Parts trays on a robot's tables must always lie in the same place. Each tray is located at two of its corners by a stop on the table top.

The table has two slots in line for each stop, 7 mm wide and 36 long, with centres 40 mm apart. They take M6 button screws with nuts below. With the screws at mid-slot, the tray's edge runs parallel to the slots, 10 mm inward of their centre line. The tray's corner lies 23 mm beyond the first slot's centre.

Some corners are left-handed and some right-handed; one design has to serve both. A loaded tray may weigh 110 kg and be shoved at a third of g, about 360 N against either side of the corner. Trays are lifted in by hand, often with wet gloves. Six go on each machine, so 1,500 a year.

An L of flat steel gives the tray two edges to rest against. It is 4.76 mm S235, laser cut, tumbled for the gloves' sake and zinc plated. Both faces are alike, with plain holes and no countersinks, so the stop is simply turned over for the other hand.

Both legs are 20 mm wide. The long one is 130 mm and carries two 6.6 mm holes on its middle line, 43 and 83 mm from the outer corner. This puts the L's inner corner where the tray's corner belongs. The slots let the stop shift by about 15 mm each way along the row.

The short leg is 55 mm and stands 35 mm clear of the long one. With 360 N at its end, it sees 12.6 N m / 317 mm³ = 40 MPa. The inner corner has a radius of only 2 mm, so that the tray seats on the edges.

The model, in CadQuery:

```python
"""Corner stop."""

import cadquery as cq

HEAVY_T = 4.76
STOP_LONG = 130
STOP_SHORT = 55
STOP_W = 20
STOP_HOLES = (43, 83)
METRIC = {1.6: (0.35, 1.8, 1.5, 3), 2: (0.4, 2.4, 1.5, 3.8), 2.5: (0.45, 2.9, 2, 4.5), 3: (0.5, 3.4, 2.5, 5.5), 4: (0.7, 4.5, 3, 7), 5: (0.8, 5.5, 4, 8.5), 6: (1, 6.6, 5, 10), 8: (1.25, 9, 6, 13), 10: (1.5, 11, 8, 16), 12: (1.75, 13.5, 10, 18)}


def clear(m):
    return METRIC[m][1]


stop = (
    cq.Workplane("XY")
    .workplane(offset=-HEAVY_T / 2)
    .polyline([(0, 0), (STOP_LONG, 0), (STOP_LONG, STOP_W), (STOP_W, STOP_W), (STOP_W, STOP_SHORT), (0, STOP_SHORT)])
    .close()
    .extrude(HEAVY_T)
)
stop = stop.edges("|Z and (>X or >Y)").fillet(5)
stop = stop.edges("|Z").edges(cq.selectors.NearestToPointSelector((0, 0, 0))).fillet(3)
stop = stop.edges("|Z").edges(cq.selectors.NearestToPointSelector((STOP_W, STOP_W, 0))).fillet(2)
stop = (
    stop.faces(">Z")
    .workplane(origin=(0, 0, 0))
    .pushPoints([(at, STOP_W / 2) for at in STOP_HOLES])
    .hole(clear(6))
)

result = stop
```
